Two satellite receivers with built-in compasses, each 50 mm across and 32 g, have to sit above the batteries of a crop-spraying drone, one 67 mm to each side of its centre. The support for them rests on two posts with M3 threads, 24 mm in front of and behind the centre, whose tops are 12 mm above the packs; a 10 mm post with an M4 thread also stands on it at the centre, and through it the cover's screw pulls up with some 60 N. The receivers' 2.5 mm cables must get down between the packs, nothing may disturb compass or reception, and 150 are wanted a year.

Compasses and satellite antennas rule out steel and make conducting carbon a poor neighbour, so the bridge is phenolic laminate. It is flat, so it can be routed from sheet without a tool.

The plate is 186 x 60 x 2 mm. Its length carries each 50 mm receiver fully, with 1 mm to spare at the end, and corners of 26 mm radius follow the receivers' round shape. With E near 7 GPa, a receiver's own weight bends its wing by only about 0.1 mm.

Two 3.4 mm holes match the posts. The 4.5 mm hole at the centre takes the M4 screw of the cover's post, so the cover's pull enters midway between the two supports.

Two 6 mm holes, 12 mm in front of and behind the centre, lead one cable each straight down.

The part in FreeCAD (millimetres):

```python
"""Receiver bridge."""

import FreeCAD as App
import Part
from FreeCAD import Vector

SIDES = (1, -1)
CLEAR = {2: 2.4, 2.5: 2.9, 3: 3.4, 4: 4.5, 5: 5.5}
BRIDGE = (186, 60, 2)
BRIDGE_POST_Y = 24
BRIDGE_WAY_Y, BRIDGE_WAY_D = 12, 6


def hole(shape, d, depth, starts):
    return shape.cut([Part.makeCylinder(d / 2, depth, p) for p in starts])


def rounded(w, h, t, r):
    plate = Part.makeBox(w, h, t, Vector(-w / 2, -h / 2, 0))
    corners = [e for e in plate.Edges if abs(e.CenterOfMass.z - t / 2) < 0.01]
    return plate.makeFillet(r, corners)


BRIDGE_POSTS = [Vector(0, s * BRIDGE_POST_Y, 0) for s in SIDES]
BRIDGE_WAYS = [Vector(0, s * BRIDGE_WAY_Y, 0) for s in SIDES]

part = rounded(*BRIDGE, 26)
part = hole(part, CLEAR[3], BRIDGE[2], BRIDGE_POSTS)
part = hole(part, CLEAR[4], BRIDGE[2], [Vector(0, 0, 0)])
part = hole(part, BRIDGE_WAY_D, BRIDGE[2], BRIDGE_WAYS)

result = part
Part.show(result)
```
